A spring-loaded nozzle on a screwdriving head rides on a miniature guide block and needs an end to its downward travel. The rail is on the front of a slide 10 mm thick and 80 mm wide, and ends at the slide's lower edge. At rest the guide block, 27 mm wide and standing 13 mm off the slide's face, must stop exactly at that edge. The spring presses it down with 5 to 11 N, and it snaps back over as much as 20 mm at every screw. The slide's lower edge has M4 threads 24 mm each side of the rail's centre, 5 mm behind the face. Another moving part passes 13 mm in front of the face. It leaves a gap 32 mm wide at the rail's centre for the nozzle's bracket, which the block carries. The bracket is 30 mm wide, and at rest its flat underside lies 6 mm above the slide's lower edge, from 13 to 23 mm in front of the face. Yearly need: 300.

Since the block must rest level with the slide's lower edge, a plate screwed up against that edge is its own gauge. The plate itself needs no adjusting; the one setting is that of the nozzle's bracket on the block.

The plate is 66 × 22 mm and 6 mm thick. It covers the slide's 10 mm and stands 12 mm out in front, which keeps it 1 mm from the part that passes. At the rail's centre a tongue 26 mm wide reaches 10 mm further, into that part's 32 mm gap, with 3 mm free on each side. The 66 mm length leaves 9 mm of metal beyond each screw's centre.

The spring's 11 N comes down on the tongue 18 mm in front of the slide's face. That is 28 mm from the plate's rear edge, and the screws are 5 mm from it, so they hold 11 × 28 / 5 = 62 N between them. That is nothing for two M4 screws, nor for the aluminium, which is 5.5 mm thick at its thinnest. The thickness gives the two M4 screws a firm seat against the repeated knocks. I mill it from 6061, light on a moving slide, out of bar that holds the full 12 mm of plate and lip. Besides the tongue with its lip and a shallow groove, it has only two 4.5 mm holes and small corner radii.

A flat plate would strike the guide block on its plastic end caps, which hold the ball return and are not made to serve as a stop. So the tongue carries a lip that rises 6 mm above the plate's upper face, from 14 to 22 mm in front of the slide's face, and meets the underside of the nozzle's bracket. Under the block a groove 30 mm wide lowers the upper face by 0.5 mm, so that the caps touch nothing. It runs on to the plate's rear edge, where the cutter runs out, and leaves a seat 18 mm long round each screw.

The bracket is screwed to the block with the bracket on the lip and a 0.5 mm gauge in the groove under the block, which keeps the block level with the edge. The block is then raised to take the gauge out.

CAD program (build123d, mm):

```python
"""Stop plate, drawn where it sits in the head: x = 0 is the rail's centre, y = 402 the slide's face with its front toward -y, and z = 424 the slide's lower edge.

SLIDER_Y is the depth of the part that passes in front, and DRIVER_PLATE_T is the thickness of this plate too.
"""

from build123d import *

CLEAR = {3: 3.4, 4: 4.5, 5: 5.5, 6: 6.6, 8: 9.0, 10: 11.0}
COUNTERBORE = {3: 6.5, 4: 8.2, 5: 9.5, 6: 11.0, 8: 14.0}
SLIDE_Y = (402, 412)
SLIDE_Z = (424, 646)
SLIDER_Y = (379, 389)
DRIVER_PLATE_T = 6
TONGUE_HALF, LIP_Y, LIP_H = 13, (SLIDE_Y[0] - 22, SLIDE_Y[0] - 14), 6  # the lip stops the nozzle's bracket
GROOVE_HALF, GROOVE_DEEP = 15, 0.5  # keeps the guide block's end caps off the plate
X, Y, Z = Vector(1, 0, 0), Vector(0, 1, 0), Vector(0, 0, 1)
WAY = {"x": X, "y": Y, "z": Z, "+x": X, "+y": Y, "+z": Z, "-x": -X, "-y": -Y, "-z": -Z}
CUT = Mode.SUBTRACT


def grid(us, vs):
    return [(u, v) for u in us for v in vs]


def both(u):
    return -u, u


def plane_at(axis, at):
    return {"x": Plane.YZ.offset(at), "y": Plane.XZ.offset(-at), "z": Plane.XY.offset(at)}[axis]


def frame(origin, x_way, z_way):
    return Plane(origin, x_way, z_way).location


HERE = Location()


class Screws:
    """A pattern of like screws. The heads bear at `at` and look toward `side`; the thread begins `grip` under them."""

    def __init__(self, kind, d, length, side, at, points, grip):
        self.kind, self.d, self.length, self.grip = kind, d, length, grip
        face = plane_at(side[1], at)
        self.places = [frame(face.from_local_coords(p), face.x_dir, WAY[side]) for p in points]

    def only(self, places):
        others = Screws(self.kind, self.d, self.length, "+z", 0, [], self.grip)
        others.places = places
        return others

    def at(self, *frames):
        return self.only([f * p for f in frames for p in self.places])


STOP_PLATE_BOLTS = Screws("Button", 4, 12, "-z", SLIDE_Z[0] - DRIVER_PLATE_T, grid(both(24), [sum(SLIDE_Y) / 2]), DRIVER_PLATE_T)


def outline(points):
    """A closed sketch through (u, v), or (u, v, corner radius)."""
    with BuildSketch(mode=Mode.PRIVATE) as sketch:
        Polygon(*[p[:2] for p in points], align=None)
        for u, v, r in (p for p in points if len(p) > 2 and p[2]):
            fillet(sketch.vertices().sort_by_distance((u, v, 0))[0], r)
    return sketch.sketch


def corners(us, vs, r=0):
    return [(us[0], vs[0], r), (us[1], vs[0], r), (us[1], vs[1], r), (us[0], vs[1], r)]


def push(sketch, axis, span, mode=Mode.ADD, at=HERE):
    """Extrudes a sketch along x, y or z over a span; u and v are the other two axes."""
    way = Plane(at).from_local_coords(WAY[axis]) - at.position
    extrude(sketch.moved(at * plane_at(axis, min(span)).location), abs(span[1] - span[0]), dir=way, mode=mode)


def prism(points, axis, span, mode=Mode.ADD, at=HERE):
    push(outline(points), axis, span, mode, at)


def block(xs, ys, zs, mode=Mode.ADD, r=0, at=HERE):
    prism(corners(xs, ys, r), "z", zs, mode, at)


def bores(places, d, start, end):
    with Locations(*[p * Pos(0, 0, -start) for p in places]):
        Cylinder(d / 2, end - start, align=(Align.CENTER, Align.CENTER, Align.MAX), mode=CUT)


def clearance(*patterns, sunk=0):
    """Clearance holes, with counterbores for sunk heads."""
    for s in patterns:
        bores(s.places, CLEAR[s.d], 0, s.grip)
        if sunk:
            bores(s.places, COUNTERBORE[s.d], -sunk, 0)


with BuildPart() as plate:
    front, top = SLIDER_Y[1] + 1, SLIDE_Z[0]
    half = [(TONGUE_HALF, LIP_Y[0], 1), (TONGUE_HALF, front, 3), (33, front, 1), (33, SLIDE_Y[1], 1)]
    prism(half + [(-u, v, r) for u, v, r in reversed(half)], "z", (top - DRIVER_PLATE_T, top))
    block(both(GROOVE_HALF), (LIP_Y[0], SLIDE_Y[1]), (top - GROOVE_DEEP, top), CUT)
    block(both(TONGUE_HALF), LIP_Y, (top - GROOVE_DEEP, top + LIP_H), r=1)  # the lip stands on the groove's floor
    clearance(STOP_PLATE_BOLTS)

result = plate.part
```
